On a spraying drone a small bar under each rotor holds two nozzles. This piece carries the liquid from the tee in the bar's middle to one nozzle's elbow, and holds that elbow up.

- Tee: level socket, 20 mm deep, its bore narrowing from 16.3 mm at the mouth to 16.09 mm at the floor. Datum: its mouth.
- Elbow: the same bore and depth. Its mouth lies 41.5 mm outward and 1.5 mm lower, and its axis slopes down by 4 degrees going outward.
- A small set screw presses on the piece 9 mm inside each mouth while the adhesive sets.
- Pressure up to 4.8 bar.
- Farm chemicals, rinsing, and knocks while stowing.
- Needed: 4,000 a year.

Two sockets at 4 degrees to each other call for a tube with one slight bend. An outside diameter of 16 mm leaves 0.15 mm a side for adhesive at the mouth, and 0.045 mm at the floor.

Anodised 6061-T6 with a 1 mm wall is light and stands knocks and set screws. Pressure hardly matters: 0.48 MPa × 14 / 2 = 3.4 MPa in the wall.

The bend has a radius of 80 mm, five diameters, so the tube stays round there without a mandrel. It is under 6 mm long. On each side 38 mm stay straight: 20 mm fill the socket, and the other 18 mm keep the bend clear of its mouth.

Both ends are alike, so the tube can go in either way round. There are no holes to drill or seal.

The model, in CadQuery:

```python
"""Bar tube. x = 0 is its end on the floor of the tee's socket, 20 mm inside the mouth; x runs outward and z up."""

import cadquery as cq

BAR_D, BAR_T, BAR_STRAIGHT, BAR_DROOP, BAR_BEND = 16, 1, 38, 4, 80


def bar_end():
    """Where the bar tube ends, from where it starts."""
    turn = cq.Location((BAR_STRAIGHT, 0, -BAR_BEND), (0, BAR_DROOP, 0)) * cq.Location((0, 0, BAR_BEND))
    return turn * cq.Location((BAR_STRAIGHT, 0, 0))


bend_x, _, bend_z = (bar_end() * cq.Location((-BAR_STRAIGHT, 0, 0))).toTuple()[0]
end_x, _, end_z = bar_end().toTuple()[0]

path = (
    cq.Workplane("XZ")
    .moveTo(0, 0)
    .lineTo(BAR_STRAIGHT, 0)
    .tangentArcPoint((bend_x, bend_z), relative=False)
    .lineTo(end_x, end_z)
    .wire()
)

tube = cq.Workplane("YZ").circle(BAR_D / 2).circle(BAR_D / 2 - BAR_T).sweep(path)

result = tube
```
